Design the two push buttons of a floor robot as one piece. Coordinates: X forward, Y left, Z up from the floor under the robot's centre.

The buttons show through 17.9 mm holes in a top panel at (64.5, 0) and (87, 0). The panel's outer face there is at z 77.4 and 76.9, and it is 2 mm thick. It is a shallow dome of 3386 mm radius, highest at z 78 over the robot's centre. Below is a fixed deck with its top at z 71 and a 4.5 mm hole under each button. Under the holes are tact switches whose plungers bottom at z 67.4.

Two of the panel's screw bosses pass down at (75.75, 23) and (108, 23). They are 5.0 mm thick at z 71 and widen upward by 0.8° a side. 

A press should feel like the switch, not like the plastic. Dry indoor use, 50,000 a year.

Both caps, their springs and their mounting come out of one mould in ABS, then get painted to match the panel.

The caps are 17.5 mm across, 0.2 clear all round, and slightly domed so a finger finds them. A stem under each reaches z 67.9, which gives 0.5 mm of travel before the switch bottoms.

Each cap hangs on an arm 5 wide and 1.2 thick, free for 11.75 mm. Pressed 0.5 mm at the cap's centre, the arm resists with about 0.3 N, and its root sees 0.3 × 20.5 × 6 / (5 × 1.2²) = 5 MPa. So the switch sets the feel. Caps and arms run 1 mm above the deck to leave room for the tilt.

The arms join a bar with two rings round the bosses. The rings fill the height between deck and panel but for 0.1 mm, so closing the panel holds the piece.

The part in build123d (millimetres):

```python
"""Keypad."""

from math import sqrt
from build123d import *

def both_sides(*points):
    return [(x, side * y) for x, y in points for side in (1, -1)]


THIN = 2.0
DRAFT = 1.0
HEIGHT = 78
DECK_Z = 71
DOME_R, DOME_RISE = 142.5, 3
BUTTON_X, BUTTON_D, BUTTON_RIM = (64.5, 87), 17.5, 77.1
KEY_Y = 23
KEY_ARM_Z = 72
KEY_SCREWS = both_sides((sum(BUTTON_X) / 2, KEY_Y), (108, KEY_Y))
KEY_STEM_Z = 67.9


def polygon(points, inset=0, r=0):
    area = sum(a[0] * b[1] - a[1] * b[0] for a, b in zip(points, [*points[1:], points[0]]))
    with BuildSketch() as sketch:
        Polygon(*(points if area > 0 else points[::-1]), align=None)
        if inset:
            offset(amount=-inset, kind=Kind.INTERSECTION)
        if r:
            fillet(sketch.vertices(), r)
    return sketch.sketch


def rect(x0, x1, y0, y1, inset=0, r=0):
    x0, x1, y0, y1 = min(x0, x1) + inset, max(x0, x1) - inset, min(y0, y1) + inset, max(y0, y1) - inset
    return polygon([(x0, y0), (x1, y0), (x1, y1), (x0, y1)], r=r)


def pads(w, h, *points, r=0):
    with BuildSketch() as sketch:
        with Locations(*points or [(0, 0)]):
            RectangleRounded(w, h, r) if r else Rectangle(w, h)
    return sketch.sketch


def discs(d, *points):
    with BuildSketch() as sketch:
        with Locations(*points or [(0, 0)]):
            Circle(d / 2)
    return sketch.sketch


def prisms(sketch, z0, z1, draft=DRAFT, on=Plane.XY):
    """Extrudes a sketch from z0, where it has its size, to z1; a positive draft narrows it on the way."""
    start, solids = on.offset(z0), []
    way = start.z_dir * (1 if z1 > z0 else -1)
    for face in sketch.faces():
        solid = Solid.extrude(start * face, way * abs(z1 - z0))
        walls = [f for f in solid.faces() if abs(f.normal_at().dot(way)) < 0.5]
        solids.append(solid.draft(walls, Plane(start.origin, z_dir=way), draft) if draft else solid)
    return solids


def pull(sketch, z0, z1, draft=DRAFT, mode=Mode.ADD, on=Plane.XY):
    add(prisms(sketch, z0, z1, draft, on), mode=mode)


def cut(sketch, z0, z1, draft=0, on=Plane.XY):
    pull(sketch, z0, z1, draft, Mode.SUBTRACT, on)


def spin(profile, start=0, end=360, mode=Mode.ADD):
    """Revolves a profile (r, z) about Z."""
    sketch = polygon(profile) if isinstance(profile, list) else profile
    revolve(Rot(0, 0, start) * (Plane.XZ * sketch), Axis.Z, end - start, mode=mode)


def turned(profile, start=0, end=360):
    with BuildPart() as part:
        spin(profile, start, end)
    return part.part


def dome_z(r):
    sphere = (DOME_R ** 2 + DOME_RISE ** 2) / (2 * DOME_RISE)
    return HEIGHT - sphere + sqrt(sphere ** 2 - r ** 2)


r, bar = BUTTON_D / 2, [(x, y) for x, y in KEY_SCREWS if y > 0]
with BuildSketch() as cap:
    with BuildLine():
        crown = RadiusArc((0, HEIGHT), (r - 0.1, BUTTON_RIM), ((r - 0.1) ** 2 + (HEIGHT - BUTTON_RIM) ** 2) / (2 * (HEIGHT - BUTTON_RIM)))
        Polyline(crown @ 1, (r, KEY_ARM_Z), (r - 1.3, KEY_ARM_Z), (r - 1.5, BUTTON_RIM - 1.4), (1.4, HEIGHT - 1.8), (1.2, KEY_STEM_Z), (0, KEY_STEM_Z), crown @ 0)
    make_face()
    fillet(cap.vertices().sort_by_distance((r - 1.5, BUTTON_RIM - 1.4))[0], 0.7)
with BuildPart() as keypad:
    with Locations(*((x, 0) for x in BUTTON_X)):
        add(turned(cap.sketch))
    # Flexing arms, and their bar with rings round two bosses of the top panel
    pull(pads(5, KEY_Y - r, *((x, (KEY_Y + r) / 2 - 0.8) for x in BUTTON_X)), KEY_ARM_Z, KEY_ARM_Z + 1.2, 0)
    pull(rect(BUTTON_X[0] - 2.5, bar[1][0], KEY_Y - 2.5, KEY_Y + 2.5), DECK_Z, KEY_ARM_Z + 1.2, 0)
    for x, y in bar:
        pull(discs(8.6, (x, y)), DECK_Z, KEY_ARM_Z, 0)
        pull(discs(8.6, (x, y)), KEY_ARM_Z, dome_z(Vector(x, y).length + 4.3) - THIN - 0.1, 0)
    cut(discs(5.3, *bar), DECK_Z, HEIGHT, -0.8)

result = keypad.part
```
